Power and air reach a travelling gantry through a floor chain. This part is the body of the bracket that carries the chain's tow bar and the supply inlet.

Datum: the outer face of an upright flange bolted to the gantry's legs. x points away from it, y back along the travel, which is to the right as one looks out from the flange.

- The flange offers 130 mm of length for attachment, from y = 0 back to y = 130, and is 195 mm high. The top of this part must lie 190 mm above its lower edge.
- The tow bar, 55 mm wide and 8 mm thick, stands on top at x = 75 to 130, with its front face at y = -192.
- The inlet's base, 44 × 96 mm, sits on top with its centre at x = 55, y = 80. It has two M5 screws 80 mm apart along y.
- The chain pulls along y with up to 500 N, 140 mm above the top.
- Dusty hall; 12 needed a year. Separate 3 mm plates, welded on, close the body's two ends.

The bracket reaches 192 mm past its flange, and the pull acts above and beside its middle, so it bends in two planes. A closed tube is stiff in both. I use 140 × 100 × 5 mm S235 hollow section, sawn to 322 mm and welded to the flange along its last 130 mm.

The width follows from the tow bar. With 10 mm outside corners, the flat top ends 130 mm from the flange, exactly at the bar's outer edge, so the bar stands on flat metal. The length runs from the bar's front face to just behind the inlet's base.

The pull acts 190 mm above the tube's middle and 32.5 mm beside it: 500 × 190 / 72,300 mm³ + 500 × 32.5 / 86,900 mm³ + 500 / 2,240 mm² = 1.7 N/mm². The pull also brings 70 N m of bending to the top wall right under the bar. Over the bar's width, the wall alone would see 70,000 / (55 × 5² / 6) = 305 N/mm², above the 235 N/mm² at which S235 yields. So two 6 mm gussets, 100 mm long and 100 mm high, stand behind the bar, welded to bar and top. Each is 3 mm in from an edge of the bar, which leaves room for a weld on both sides. They hold the wall, on average, two thirds of their length behind the bar, with 70,000 / 67 = 1,045 N. Even if one gusset took all of that in the middle of the wall's 130 mm span, and only a 50 mm strip of wall carried it, the wall would see 1,045 × 130 / 4 / (50 × 5² / 6) = 163 N/mm². The joint is still to be tested. The inlet's two M5 threads get six turns in its 5 mm.

The part in build123d (millimetres):

```python
"""Tow tube. The origin is in the middle of the section, at the tow bar's end. z points up and y back, as in the brief, but x points toward the flange, against the brief's x."""

from build123d import *

def grid(us, vs):
    return [(u, v) for u in us for v in vs]


def both(value, middle=0):
    return middle - value, middle + value


TRUCK_HALF = 100
LEG_YS = (145, 345)
TOW_W = 140
TOW_H = 100
TOW_WALL = 5
TOW_Y = (-127, 195)
TOW_FLANGE_T = 10
TOW_X = TRUCK_HALF + TOW_FLANGE_T + TOW_W / 2
INLET_AT = (165, LEG_YS[0])
INLET_SCREWS = grid([0], both(40))
TOW_BAR_W = 55
TOW_BAR_T = 8
TOW_BAR_X = 2 * TOW_WALL - (TOW_W - TOW_BAR_W) / 2  # the bar's middle; its outer edge is where the flat top ends
GUSSET_T = 6
GUSSET = 100  # length and height
GUSSET_NIP = 10  # blunts the toes, and clears the weld at the bar's foot
DOWN = (Align.CENTER, Align.CENTER, Align.MAX)
WAYS = {"+x": (1, 0, 0), "-x": (-1, 0, 0), "+y": (0, 1, 0), "-y": (0, -1, 0), "+z": (0, 0, 1), "-z": (0, 0, -1)}


def on(face, level, points):
    """Places on the face that looks that way, with z pointing out of it. Points give the other two coordinates."""
    k = "xyz".index(face[1])
    return [Location(Plane((*p[:k], level, *p[k:]), x_dir=(0, 1, 0) if k == 0 else (1, 0, 0), z_dir=WAYS[face])) for p in points]


def around(centres, points):
    return [(x + u, y + v) for x, y in centres for u, v in points]


def holes(places, d, depth):
    with Locations(*places):
        Cylinder(d / 2, depth, align=DOWN, mode=Mode.SUBTRACT)


def hollow(plane, w, h, wall):
    """A rectangular hollow section, EN 10219."""
    with BuildSketch(plane) as section:
        RectangleRounded(w, h, 2 * wall)
        RectangleRounded(w - 2 * wall, h - 2 * wall, wall, mode=Mode.SUBTRACT)
    return section.sketch


with BuildPart() as part:
    extrude(hollow(Plane.XZ, TOW_W, TOW_H, TOW_WALL), amount=TOW_Y[1] - TOW_Y[0], dir=(0, 1, 0))
    for x in both(TOW_BAR_W / 2 - GUSSET_T, TOW_BAR_X):  # gussets, welded on behind the bar
        with BuildSketch(Plane.YZ.offset(x)):
            with Locations((TOW_BAR_T, TOW_H / 2)):
                Polygon((GUSSET_NIP, 0), (GUSSET, 0), (GUSSET, GUSSET_NIP), (GUSSET_NIP, GUSSET), (0, GUSSET), (0, GUSSET_NIP), align=None)
        extrude(amount=GUSSET_T / 2, both=True)
    holes(on("+z", TOW_H / 2, around([(TOW_X - INLET_AT[0], INLET_AT[1] - TOW_Y[0])], INLET_SCREWS)), 5, TOW_WALL)

result = part.part
```
